Please draw the body of a small seated rower that rocks as a toy boat's oars turn. Datum: the hip axis, which runs across the boat.

- Hips: a nail from each side, 1.2 mm thick, fast in the body, with 6.6 mm of its length in the wood. The thighs' inner faces are 20.6 mm apart.
- Shoulders: the same nails, 39.5 mm above the hips. The upper arms' inner faces are 31.2 mm apart.
- Neck: the head has a 3.9 mm peg, 7 mm long, and its flat chin rests on the body's top, 45 mm above the hips.
- Bench: 5 mm below the hip axis.

The body swings from 11.5° aft to 28.5° forward, about four times a second. It will get wet, and the limbs must not bind when it swells. Keep it light, because it sits at the stern. 2,000 a year.

Swelling decides the widths. The body is 19.4 mm wide at the hips and 30 mm at the shoulders, which leaves 0.6 mm beside each limb. Between these it tapers, so it reads as a chest and waist.

It is spruce, for low weight, 8 mm thick. The outline is routed from a board, and a jig then guides the drill for the neck and the four nails, which keeps the axes parallel.

The nail holes are 1 mm for a 1.2 mm nail, so the nails hold without glue. They are 7.5 mm deep, a little more than the nail uses. At the hips 4.4 mm of wood remains between the two holes. The neck hole is 4 mm wide and 8 mm deep, so the chin seats before the peg bottoms.

The body ends 3.3 mm below the hip axis. Leaning 28.5° forward, a square front corner would come within 0.2 mm of the bench. A 2 mm chamfer there opens the gap to about 1.1 mm.

CAD program (CadQuery, mm):

```python
"""Torso. The hip's axis is Y, the chest faces X."""

import cadquery as cq

TORSO_THICK, TORSO_SEAT, TORSO_CHAMFER = 8, 3.3, 2
SHOULDER_HEIGHT = 39.5
TORSO_ROWS = [(-TORSO_SEAT, 9.7), (10, 9.7), (35, 15), (42.5, 15), (45, 7)]  # (height over the hip, half width)
PIN_PILOT = 1
PILOT_DEPTH = 7.5
NECK_HOLE, NECK_LENGTH = 4, 7
NECK_HEIGHT = TORSO_ROWS[-1][0]

torso = (
    cq.Workplane("YZ")
    .polyline([(half, height) for height, half in TORSO_ROWS] + [(-half, height) for height, half in TORSO_ROWS[::-1]])
    .close()
    .extrude(TORSO_THICK / 2, both=True)
    .faces("<Z").edges(">X").chamfer(TORSO_CHAMFER)  # room to rock forward
    .faces(">Z").workplane(origin=(0, 0, NECK_HEIGHT))
    .hole(NECK_HOLE, NECK_LENGTH + 1)
)
for height, half in ((0, TORSO_ROWS[0][1]), (SHOULDER_HEIGHT, TORSO_ROWS[2][1])):
    pilot = cq.Workplane("XZ", origin=(0, half, height)).circle(PIN_PILOT / 2).extrude(PILOT_DEPTH)
    torso = torso.cut(pilot).cut(pilot.mirror("XZ"))

result = torso
```
